This cheek closes the left end of the wedge-shaped screen console in front of a vacuum coater, where the operator's hands rest and touch its edge. Places are y/z from the cabinet's front and the bench: the console's 1.9 mm aluminium skin, which ends at the cheek's inner face 125.2 from the cabinet's middle, has an outer face that rises from -116/23 at 84° to the bench, turns at R62 to 29° and runs on for 126.5, and the painted front panel behind is an arc of R442 round 442/285. Inside the cheek a bar 6.35 high stands on z 26 from y -95 to 35 and holds a 3 mm steel floor against its underside, whose edge should not show toward the operator; the console comes off for service, and 300 are built a year.

Hands lie on this edge, so the cheek is thick enough to be rounded: 4.76 mm sheet takes a 3 mm radius and keeps 1.76 mm square beside the skin for the weld. Only the nose and the sloping top are rounded, as nobody leans on the lower and rear edges.

The front outline repeats the skin's outer face, so the two can be ground flush. At the rear it follows the front panel at R442.5, which leaves 0.5 mm and keeps the console from rubbing the paint when it is taken off. The lower edge at z 23 is level with the floor's underside and hides the floor's edge as far back as y 47, behind which it steps up by 2 mm.

5052 aluminium matches the skin for welding. The outline is laser cut, since its curves cost nothing extra that way, the radius is milled, and the cheek is tumbled and then powder coated with the welded console.

The part in build123d (millimetres):

```python
"""Left console cheek. x = 0 is its inner face, 125.2 to the left of the cabinet's middle; y and z run from the cabinet's front and the bench."""

from functools import cache
from math import asin, cos, degrees, radians, sin
from build123d import *

X = Vector(1, 0, 0)
Z = Vector(0, 0, 1)
CUT = Mode.SUBTRACT


def polar(r, angle):
    return r * cos(radians(angle)), r * sin(radians(angle))


def at(point, way=Z, x_dir=None):
    """The place at a point whose z axis runs along way."""
    return Plane(origin=point, x_dir=x_dir, z_dir=way).location


SKIRT = 23
CHEEK = 4.76
EDGE_R = 3
KNEE = 285
CHIN_R = 442
CHIN_A = degrees(asin((KNEE - SKIRT) / CHIN_R))
CHIN_Y = CHIN_R * (1 - cos(radians(CHIN_A)))
CONSOLE_NOSE = -116
CONSOLE_RISE = 84
CONSOLE_SLOPE = 29
CONSOLE_R = 62
CONSOLE_COURSE = ((CONSOLE_NOSE, SKIRT), CONSOLE_RISE, [(CONSOLE_R, CONSOLE_SLOPE - CONSOLE_RISE), 126.5])
CONSOLE_STEP = (47, 2)  # the heel is raised behind this y, by so much


def rod(d, z0, z1, places=((0, 0),), mode=Mode.ADD):
    with Locations(*[(x, y, (z0 + z1) / 2) for x, y in places]):
        Cylinder(d / 2, abs(z1 - z0), mode=mode)


def drill(d, points, way, depth, mode=CUT):
    with Locations(*[at(point, way) for point in points]):
        rod(d, 0, depth, mode=mode)


def course(start, heading, steps, inset=0):
    """Draws flats and bends (positive to the left), inset to the right; gives the two ends."""
    point, right = Vector(*start), lambda h: Vector(*polar(1, h - 90))
    first = point + right(heading) * inset
    for step in steps:
        if isinstance(step, tuple):
            r, angle = step[0] * (1 if step[1] < 0 else -1), step[1]
            centre = point + right(heading) * r
            ThreePointArc(*[centre - right(heading + angle * k) * (r - inset) for k in (0, 0.5, 1)])
            heading += angle
            point = centre - right(heading) * r
        else:
            ahead = point + Vector(*polar(step, heading))
            Line(point + right(heading) * inset, ahead + right(heading) * inset)
            point = ahead
    return first, point + right(heading) * inset


def outer_edges(part):
    return part.faces().sort_by(Axis.X)[-1].outer_wire().edges()


@cache
def make_right_console_cheek():
    heel_y, heel = CONSOLE_STEP
    with BuildPart() as part:
        with BuildSketch(Plane.YZ):
            with BuildLine():
                nose, top = course(*CONSOLE_COURSE)
                Polyline(top, (CHIN_Y, SKIRT + 60), (CHIN_Y, SKIRT + heel), (heel_y + heel, SKIRT + heel), (heel_y, SKIRT), nose)
            make_face()
        extrude(amount=CHEEK, dir=X)
        fillet([e for e in outer_edges(part) if e.center().Y < 0 and e.center().Z > SKIRT + 1], EDGE_R)
        drill(2 * CHIN_R + 1, [(0, CHIN_R, KNEE)], X, CHEEK)  # follows the front panel
    return part.part


piece = make_right_console_cheek()

with BuildPart() as part:
    mirror(piece, about=Plane.YZ)

result = part.part
```
